One hook must lift a complete vacuum pump, and this part takes that hook. The pump weighs 33 kg with oil, 33 x 9.81 = 324 N; design for 350 N. It may hang tilted, so let the pull lean up to 30° toward either end of the pump.

The part lies on a flat upright face across the pump, held by two M8 bolts. From the shaft's axis these are 45 mm to each side and 104 mm up. The pump's body ends 116 mm up, and the hook has to pass above it. A light hose bracket of 2 mm sheet is clamped on top at one bolt, so keep that area flat.

Stay between 75 and 190 mm above the axis; cooling air enters lower down. A switch box stands 29 mm in front of the face. The pump is used indoors. Quantity: 3,000 a year.

Both bolts and the eye can lie in one plane, so a flat plate is enough: 6 mm S235, laser cut, deburred and painted against rust. There is no bend or weld in the path of the load.

The 22 mm eye is centred 131 mm above the shaft. Its lower edge is at 120 mm, 4 mm above the body, so the hook goes through freely. The plate is 114 mm wide at the bolts and narrows toward its top, 150 mm up.

An upright pull loads the 8 mm of steel over the eye most. Taken as a beam across the hole, it sees 350 x 22 / 4 = 1,925 N mm on 64 mm³, or 30 N/mm². S235 yields at 235.

A pull that leans 30° pushes sideways with 175 N at the top of the eye. If it leans away from the face, the plate pries over its lower edge, 11 mm below the bolts, which then hold 175 x 49 / 11 = 780 N. Taken at the middle between the bolts, 90 mm apart, that is at most 780 x 90 / 4 on 210 mm³, or about 84 N/mm².

The bolt holes are 9 mm, and the outline's corners have 8 mm radii.

CAD program (OpenSCAD, mm):

```openscad
// Lifting plate, drawn lying flat. The origin is on the shaft's axis, y is up
// on the pump, and the side that lies on the pump's face is at z = 0.

$fn = 96;

TOP = 116;
UPPER_BOLTS = [[-45, 104], [45, 104]];
BOLT_D = 9;
LIFT_T = 6;
LIFT_EYE = [0, 131];
LIFT_EYE_D = 22;
CORNER_R = 8;

low = UPPER_BOLTS[0][1] - 11;
eps = 0.01;

// Rounds the outer corners, then the inner ones.
module round_corners(r) {
    offset(r = -r) offset(delta = r)
        offset(r = r) offset(delta = -r)
            children();
}

module outline() {
    round_corners(CORNER_R)
        polygon([
            [-57, low],
            [57, low],
            [57, TOP - 2],
            [36, TOP - 2],
            [12, LIFT_EYE[1] + 19],
            [-12, LIFT_EYE[1] + 19],
            [-36, TOP - 2],
            [-57, TOP - 2]
        ]);
}

module plate() {
    difference() {
        linear_extrude(height = LIFT_T)
            outline();

        translate([LIFT_EYE[0], LIFT_EYE[1], -eps])
            cylinder(d = LIFT_EYE_D, h = LIFT_T + 2 * eps);

        for (p = UPPER_BOLTS)
            translate([p[0], p[1], -eps])
                cylinder(d = BOLT_D, h = LIFT_T + 2 * eps);
    }
}

plate();
```
